An encoder at the rear of a motor needs a closed cover, which also carries the feedback cable's hood. The datum is the shaft axis and the joint face, rearward positive, in mm.

- Bracket: spigot 73 across and 3.5 long with an O-ring; M2.5 x 10 screws at (±36, ±22.3), tapped into the bracket; a 2 mm dowel at (37, 17), standing 3.5 proud.
- Inside: a board 59 across whose parts reach 15.8, and a loop of wires above it to 17.
- Hood: flat seat 39.7 above the axis, 28 wide, from 4 to 19. Its two M2.5 screws stand at 15, 11.3 to each side, and enter by 5.
- A cable plug, 3.6 x 6.2 seen end-on, must pass through the seat at 11.5, x = 1.5.
- Depth at most 25; air inside about 105 °C; dripping water must stay out.
- 20,000 a year are needed.

A thin round shell with ears and a flat pad suits die casting in A380. Only the rim, the holes and the pad's face are machined.

The cover is 20 mm deep with a 2 mm end wall, so 18 mm is free inside and the wire loop clears it by 1 mm. The 73 mm bore is turned 4 mm deep, a little more than the spigot, and its chamfered mouth leads in the O-ring.

The four ears are 5 mm thick. This leaves 5 mm of each screw for the bracket and lets the dowel's 3.8 mm hole stay blind.

A 30 mm wide pad brings the round body up to the hood's flat. Its screw holes are drilled 6.4 mm deep, more than the wall, so two bosses inside keep them closed against water. The cable port is 8 mm across: the plug's diagonal is √(3.6² + 6.2²) = 7.2 mm.

The model, in build123d:

```python
"""Encoder cover."""

import functools
import math
from build123d import *

FLANGE = 80
COVER_Z = 80
END_Z = 100
COVER_L = END_Z - COVER_Z
FLAT = 39.7
RECESS = 26
RECESS_R = 6
SIDE_R = 2
STOCK = 0.5
OUT_DRAFT = 1.5
IN_DRAFT = 3
SMALL_D = 2.5
SMALL_HOLE = 2.9
EAR_X = 36
EAR_Y = 22.3
EAR_T = 5
EARS = [(i * EAR_X, j * EAR_Y) for i in (1, -1) for j in (1, -1)]
DOWEL_SLIP = 2.1
DOWEL_XY = (37, 17)
SLIP_DEPTH = 3.8
COVER_BORE = 73
SPIGOT_L = 3.5
COVER_D, COVER_DRAFT, COVER_EDGE_R, COVER_WALL, PAD_W, PAD_EDGE_R, PAD_BLEND, EAR_BLEND = 78, 2, 8, 2, 30, 1.5, 3, 0.6
HOOD_SCREW_Y = 11.3
SIGNAL_HOOD_Z = 95
SIGNAL_PORT, SIGNAL_PORT_D, PORT_DEPTH = (-3.5, 1.5), 8, 7  # it passes the encoder plug edgewise
HOOD_TAP = 5.7
HOOD_DRILL = 6.4
HOOD_BOSS_D = 5.6
HOOD_BOSS_AT = 35
ON_FLOOR = (Align.CENTER, Align.CENTER, Align.MIN)
PITCH = {2.5: 0.45, 3: 0.5, 4: 0.7, 5: 0.8}  # ISO 261 coarse


def tan(degrees):
    return math.tan(math.radians(degrees))


def outline(corners, plane=Plane.XY):
    """A sketch through corners (u, v) or (u, v, radius)."""
    area = sum(a[0] * b[1] - a[1] * b[0] for a, b in zip(corners, corners[1:] + corners[:1]))
    with BuildSketch(plane) as sketch:
        Polygon(*[c[:2] for c in (corners if area > 0 else corners[::-1])], align=None)
        for u, v, radius in (c for c in corners if len(c) == 3):
            fillet(sketch.vertices().sort_by_distance((u, v, 0))[0], radius)
    return sketch.sketch


def profile(corners):
    """Half a section (r, z), to revolve about Z."""
    return outline(corners, Plane.XZ)


def both_sides(corners):
    """Corners and their mirror image in the u axis."""
    return corners + [(u, -v, *r) for u, v, *r in corners[::-1]]


def tapped(d, tap, drill, mouth, way, sink):
    """Half a section of a blind tapped hole with its countersink and drill point."""
    core = (d - PITCH[d]) / 2
    steps = [(0, 0), (d / 2 + sink, 0), (d / 2, sink), (d / 2, tap), (core, tap), (core, drill), (0, drill + core * tan(20))]
    return profile([(u, mouth + way * v) for u, v in steps])


def blind_hole(d, depth, mouth, way):
    """A drilled hole with its point."""
    steps = [(0, 0), (d / 2, 0), (d / 2, depth), (0, depth + d / 2 * tan(20))]
    with BuildPart() as hole:
        revolve(profile([(u, mouth + way * v) for u, v in steps]), Axis.Z)
    return hole.part


def top_face(height=FLAT):
    """The face that the hoods stand on, with x along the motor."""
    return Plane((0, height, 0), x_dir=(0, 0, 1), z_dir=(0, 1, 0))


def hood_bosses(top, floor):
    """Two bosses on the inside of the wall, which keep the holes of a hood's screws blind."""
    with BuildPart() as bosses:
        with BuildSketch(Plane.XY.offset(top)), Locations(*[(side * HOOD_SCREW_Y, HOOD_BOSS_AT) for side in (1, -1)]):
            Circle(HOOD_BOSS_D / 2)
        extrude(amount=floor - top, taper=-IN_DRAFT)
    return bosses.part


def hood_hole():
    with BuildPart() as hole:
        revolve(tapped(SMALL_D, HOOD_TAP, HOOD_DRILL, 0, -1, 0.05), Axis.Z)
    return hole.part


def cover_room():
    bore, floor = COVER_BORE / 2 - 0.35, COVER_L - COVER_WALL
    return profile([(0, -STOCK), (bore, -STOCK), (bore - (floor + STOCK) * tan(2.3), floor, COVER_EDGE_R - COVER_WALL), (0, floor)])


@functools.cache
def cover_casting():
    """The encoder cover as it leaves the die; it parts at its rim."""
    length = COVER_L + STOCK
    foot = math.sqrt((COVER_D / 2 - COVER_EDGE_R - 1) ** 2 - (PAD_W / 2) ** 2)
    with BuildPart() as casting:
        revolve(profile([(0, -STOCK), (COVER_D / 2, -STOCK), (COVER_D / 2 - length * tan(COVER_DRAFT), COVER_L, COVER_EDGE_R), (0, COVER_L)]), Axis.Z)
        # Ears that blend into the round
        ear = [(FLAT, RECESS, SIDE_R), (RECESS + 2.6, RECESS, RECESS_R), (RECESS - 1.4, RECESS + 3.9)]
        extrude(outline(both_sides(ear + [(-u, v, *r) for u, v, *r in ear[::-1]]), Plane.XY.offset(-STOCK)), EAR_T + STOCK, taper=COVER_DRAFT)
        fillet(casting.edges(Select.NEW), EAR_BLEND)
        # Pad for the feedback hood
        side, top = PAD_W / 2 + length * tan(OUT_DRAFT), FLAT + 0.25 + length * tan(OUT_DRAFT)
        extrude(outline([(side, foot - 3), (side, top, PAD_EDGE_R), (-side, top, PAD_EDGE_R), (-side, foot - 3)], Plane.XY.offset(-STOCK)), length, taper=OUT_DRAFT)
        fillet([e for e in casting.edges(Select.NEW) if abs(e.center().X) > PAD_W / 2 and e.geom_type in (GeomType.HYPERBOLA, GeomType.BSPLINE)], PAD_BLEND)
        revolve(cover_room(), Axis.Z, mode=Mode.SUBTRACT)
        add(hood_bosses(SIGNAL_HOOD_Z - COVER_Z - 3.5, COVER_L - COVER_WALL + STOCK))
    return casting.part


def cover_bore_corners():
    r, depth = COVER_BORE / 2, SPIGOT_L + 0.5
    return [(r + 0.3, 0), (r, 0.7), (r, depth), (r - 1, depth + 1)]


with BuildPart() as cover:
    add(cover_casting())
    revolve(profile([(FLANGE, 0), *cover_bore_corners(), (0, SPIGOT_L), (0, -2), (FLANGE, -2)]), Axis.Z, mode=Mode.SUBTRACT)
    with Locations(*EARS):
        Hole(SMALL_HOLE / 2)
    with Locations(DOWEL_XY):
        add(blind_hole(DOWEL_SLIP, SLIP_DEPTH, 0, 1), mode=Mode.SUBTRACT)
    with Locations(top_face()):
        Box(FLANGE, FLANGE, 2, align=ON_FLOOR, mode=Mode.SUBTRACT)
        with Locations((SIGNAL_HOOD_Z - COVER_Z, 0)):
            with Locations(SIGNAL_PORT):
                Hole(SIGNAL_PORT_D / 2, PORT_DEPTH)
            with Locations((0, HOOD_SCREW_Y), (0, -HOOD_SCREW_Y)):
                add(hood_hole(), mode=Mode.SUBTRACT)

result = cover.part
```
